Piles of wet plywood mats stand on a low stand until a forklift fetches them. Three identical runners carry the pile, 900 mm apart, and you design the runner.

The pile is 1,220 mm deep along the runner and weighs up to 1.6 tonnes; assume that the middle runner gets half. The runners rest on two flat strips, 76 wide and 4.8 thick, which lie on the floor 575 mm either side of the runner's middle. The forks are 85 mm high, enter alongside the runners and roll over the strips, so the pile's underside has to clear them. The runner mustn't sag to the floor. Expect knocks, glue and water. 120 a year.

Fork height sets the section: a tube 101.6 high, on edge, leaves 16 mm over an 85 mm fork that stands on the strip. I take 50.8 x 101.6 x 2.5 in S235, sawn and deburred, then welded to the strips and painted.

Because the strips lift it off the floor, the runner is a beam of 1,150 mm span. Half the pile is 7.85 kN over 1,220 mm, or 6.4 N/mm. That makes 1,060 N m on a modulus of 19,100 mm³, so 55 MPa, and a sag of 0.7 mm where 4.8 is free.

A length of 1,350 lets the runner show 65 mm on either side of the pile, so the driver can see where it is and a mat that lands a little off is still carried. The ends stay open, so water can run out.

The model, in CadQuery:

```python
"""Pallet skid."""

import cadquery as cq

SKID_W, SKID_H, WALL = 50.8, 101.6, 2.5  # a tube's outside width and height, and its wall thickness
CORNER = 1.5  # a tube's outside corner radius, in walls
BREAK = 0.3  # on cut edges that a hand meets, where the piece is too large to tumble
SKID_L = 1350

bore = (
    cq.Workplane("XY")
    .box(SKID_W - 2 * WALL, SKID_L, SKID_H - 2 * WALL)
    .edges("|Y")
    .fillet((CORNER - 1) * WALL)
)

skid = (
    cq.Workplane("XY")
    .box(SKID_W, SKID_L, SKID_H)
    .edges("|Y")
    .fillet(CORNER * WALL)
    .cut(bore)
    .faces("<Y or >Y")
    .edges()
    .chamfer(BREAK)
)

result = skid
```
